A phone gimbal's plastic handle needs a durable thread in its foot for 1/4-20 UNC tripod screws to ISO 1222, which stand 4.5 mm proud of their platform. Measured up from the handle's underside, the thread's mouth must lie at 0.3 mm, so that the platform seats on the plastic, and the plastic round the thread's axis is 15 mm across (12 mm in the lowest millimetre) and 10 mm high. The screw is tightened by hand and pulls with up to 130 N when the gimbal is held out level; 60,000 are needed a year.

Screws go in and out often, and a thread cut in plastic would wear, so this is a brass insert that the handle is moulded round. C360 turns and taps quickly from bar.

The thread runs right through 7.5 mm. A standard screw engages 4.5 - 0.3 = 4.2 mm of it, just over three turns, and a longer one still has room.

Outside, two features share the load. A knurl on the 9 mm body takes the twist of tightening; a smooth body would hold by friction alone, and could turn in the plastic. The knurl is straight, of 0.8 mm pitch and 9 mm over its crests: 35 grooves, 0.3 mm deep, which the plastic fills. They start 1 mm from the mouth, which keeps a whole rim against the mould, and end 0.5 mm short of the flange, to leave room for the knurling wheel. A flange 11 mm across and 1.5 mm thick at the inner end takes the pull: it bears on a ring of 31 mm², so 130 N puts 4 MPa on the plastic. With the flange at the far end, the most plastic lies between it and the mouth. The 15 mm of plastic leaves 2 mm round the flange.

CAD program (CadQuery, mm):

```python
"""Tripod nut. z runs up from the thread's mouth, which lies 0.3 mm above the handle's underside."""

import cadquery as cq

TRIPOD_THREAD = 6.35
NUT_D = 9
NUT_L = 7.5
NUT_FLANGE_D = 11
NUT_FLANGE_T = 1.5
KNURL_GROOVES = 35  # 0.8 mm pitch
KNURL_DEEP = 0.3
KNURL_Z = (1, 5.5)  # clear of the mouth and of the flange


def nut_section():
    """The tripod nut's outside as (r, z), from its mouth to its flange."""
    r, flange = NUT_D / 2, NUT_FLANGE_D / 2
    return [(r, 0), (r, NUT_L - NUT_FLANGE_T), (flange, NUT_L - NUT_FLANGE_T), (flange, NUT_L)]


# 1/4-20 UNC; the thread is drawn plain; the knurl takes the torque, the buried flange the pull
nut = (
    cq.Workplane("XZ")
    .polyline([(TRIPOD_THREAD / 2, 0), *nut_section(), (TRIPOD_THREAD / 2, NUT_L)])
    .close()
    .revolve(360, (0, 0), (0, 1))
)

# the knurl's grooves, 90 degrees between their sides
grooves = (
    cq.Workplane("XY")
    .workplane(offset=KNURL_Z[0])
    .polarArray(NUT_D / 2, 0, 360, KNURL_GROOVES)
    .polygon(4, 2 * KNURL_DEEP)
    .extrude(KNURL_Z[1] - KNURL_Z[0])
)

result = nut.cut(grooves)
```
